A robot's forearm starts with a hollow corner piece that turns with the elbow joint and carries the forearm tube at right angles to it. Taking the crossing of the joint's axis (z) and the tube's axis (x) as datum, the joint's flange is a 65 mm spigot that seats at z = 35.1 mm, with eight radial M3 threads and a 3 mm dowel toward +x, and the tube is a 53 mm spigot that seats at x = 44.1 mm, with eight radial M3 threads and a 3 mm dowel toward −z; their outsides are 76 and 64 mm, and a 7 mm wide rubber ring covers each seam, centred at z = 39 and x = 48 mm, in a step 1.5 mm deep; at the joint it lies on a 0.6 mm PTFE ring, which slides on the joint's housing. Two wire strands, 3 and 1.6 mm across, go through the bend, the joint's brake slips at 40 N m at most, splashes are usual, and the yearly need is 4,000.

The room inside follows the bend, and no straight metal core could be drawn out of it. I cast the piece in A356 in a gravity die round a sand core, which is reasonable at 4,000 a year, and finish it with powder coat. The sockets and necks are kept free of it: a coat of 0.06 mm or more would close the 0.04 mm of play that the spigots have in the sockets, and the 0.02 mm that the dowels have in the necks' slots.

The outside runs as a quarter bend from 76 to 64 mm. Its wall is 4.5 mm in the middle, where the bend is about 70 mm across, and 40 N m gives only 40,000 × 35 / 505,000 = 2.8 MPa. Pouring sets that wall, not the load.

Toward the sockets it grows to 7 mm, to make room for the seats that the spigots stop on. The thin bend can't feed these collars while they freeze, so each gets its own riser.

Both sockets are bored after casting, and their necks are machined down for the rubber rings. The screw heads sink into milled seats, and one slot in each neck takes the dowel.

The part in CadQuery (millimetres):

```python
"""Elbow."""

from math import cos, pi, radians, sin, tan
import cadquery as cq

FOREARM_BACK = 86  # from the joint's origin to the forearm tube's axis
CLEAR = {2: 2.2, 2.5: 2.7, 3: 3.2, 4: 4.3, 6: 6.6}
BAND_T = 1.5  # depth of the step that the black ring fills
SEAT_SINK = 0.4  # the socket's seat lies this far behind the shoulder
NECK_SHORT = 1.2  # the neck ends short of the ring's far edge
SEAT_W = 1.5  # width of the seat that a spigot stops on
SEAT_CUTTER = 5.556  # mills the seats of the screw heads in a neck
KEY_PLAY = 0.02
KEY_ROOM = 0.7
LEAD = 0.4  # lead-in chamfer
STOCK = 0.5  # cast on for machining
DRAFT = 1


class Module:
    """One size of joint. Its origin is where its axis (z, toward the lid) meets its port's axis (x)."""

    def __init__(self, d, out, band, spigot, flange, seam_screw, seam_screws, sink):
        self.out = out
        self.band = band
        self.spigot = spigot
        self.seam_screw = seam_screw
        self.seam_screws = seam_screws
        self.r = d / 2
        self.step = self.r - BAND_T
        self.seat = -band / 2 - SEAT_SINK  # from the middle of a seam
        self.screw_z = self.seat + flange / 2
        self.neck_end = band / 2 - NECK_SHORT
        self.head_r = self.step - sink
        self.key_floor = self.screw_z - seam_screw[0] / 2 - KEY_ROOM


MEDIUM = Module(
    d=76, out=47, band=7,
    spigot=65, flange=7, seam_screw=(3, 6), seam_screws=8, sink=1.9)
SMALL = Module(
    d=64, out=45.35, band=7,
    spigot=53, flange=7, seam_screw=(3, 6), seam_screws=8, sink=1.9)
ELBOW_REACH = 48  # elbow axis to the lower tube's seam
ELBOW_WALL = 4.5
ELBOW_SEAM = FOREARM_BACK - MEDIUM.out


def turned(section):
    """A half section of (radius, height) points, revolved about z."""
    return cq.Workplane("XZ").polyline(section).close().revolve(360, (0, 0, 0), (0, 1, 0))


def drafted(r, low, high, angle=DRAFT):
    """A cone of radius r at low, which widens toward high by its draft."""
    return turned([(0, low), (r, low), (r + abs(high - low) * tan(radians(angle)), high), (0, high)])


def spread(count, start=0):
    return [start + 360 * k / count for k in range(count)]


def seam_angles(j):
    return spread(j.seam_screws, 180 / j.seam_screws)


def socket_line(j):
    """The inside of a socket, from its seat to the neck's end, about the middle of the seam."""
    r = j.spigot / 2
    return [(r, j.seat), (r, j.neck_end - LEAD), (r + LEAD, j.neck_end)]


def neck_line(j):
    return [(j.step, -j.band / 2), (j.step, j.neck_end - LEAD), (j.step - LEAD, j.neck_end)]


def neck_holes(j):
    """Clearance holes and head seats round a socket's neck, and the slot for the spigot's dowel."""
    d = j.seam_screw[0]
    half = (d + KEY_PLAY) / 2
    flank = [(half, j.key_floor), (half, j.neck_end - LEAD), (half + 2 * LEAD, j.neck_end + LEAD)]
    holes = (
        cq.Workplane("XY", origin=(0, 0, -j.band / 2))
        .polarArray(j.head_r + SEAT_CUTTER / 2, seam_angles(j)[0], 360, j.seam_screws)
        .slot2D(2 * d + SEAT_CUTTER, SEAT_CUTTER, 90)
        .extrude(j.band)
    )
    bore = cq.Workplane("YZ", origin=(j.head_r - 3, 0, j.screw_z)).circle(CLEAR[d] / 2).extrude(3)
    for a in seam_angles(j):
        holes = holes.union(bore.rotate((0, 0, 0), (0, 0, 1), a))
    slot = (
        cq.Workplane("YZ", origin=(j.spigot / 2 - 1, 0, 0))
        .polyline([*flank, *[(-y, z) for y, z in flank[::-1]]])
        .close()
        .extrude(j.r - j.spigot / 2)
    )
    return holes.union(slot)


def socket_cuts(j):
    """What is machined off a cast port: the neck's outside, its end and the socket."""
    far = j.neck_end + 2
    return turned([(0, j.seat), *socket_line(j), *neck_line(j)[::-1], (j.r - 0.3, -j.band / 2), (j.r - 0.3, far), (0, far)])


def cast_neck(j):
    return drafted(j.step + STOCK + 0.2, -j.band / 2, j.neck_end + STOCK, -DRAFT)


ELBOW_PORTS = (
    (MEDIUM, cq.Location((0, 0, ELBOW_SEAM))),
    (SMALL, cq.Location((ELBOW_REACH, 0, 0), (0, 1, 0), 90)),
)


def elbow_bend(hollow):
    """The quarter bend from the elbow's diameter to that of the lower tube's rim, or the room in it."""
    x, z, sections = ELBOW_REACH - SMALL.band / 2, ELBOW_SEAM - MEDIUM.band / 2, []
    for k in range(9):
        a = k * pi / 16
        inner = cq.Vector(x - (x - MEDIUM.r) * cos(a), 0, z - (z - SMALL.r) * sin(a))
        outer = cq.Vector(x - (x + MEDIUM.r) * cos(a), 0, z - (z + SMALL.r) * sin(a))
        across = (inner - outer).normalized()
        wall = ELBOW_WALL + (SMALL.r - SMALL.spigot / 2 + SEAT_W - ELBOW_WALL) * cos(2 * a) ** 2
        plane = cq.Plane((inner + outer) * 0.5, across, cq.Vector(across.z, 0, -across.x))
        sections.append(cq.Workplane(plane).circle((inner - outer).Length / 2 - hollow * wall).val())
    return cq.Workplane(obj=cq.Solid.makeLoft(sections))


def elbow_skin():
    skin = elbow_bend(False)
    for j, seam in ELBOW_PORTS:
        skin = skin.union(cast_neck(j).val().moved(seam))
    return skin


elbow = elbow_skin().cut(elbow_bend(True))
for j, seam in ELBOW_PORTS:
    elbow = elbow.cut(socket_cuts(j).val().moved(seam))
    elbow = elbow.cut(neck_holes(j).val().moved(seam))

result = elbow
```
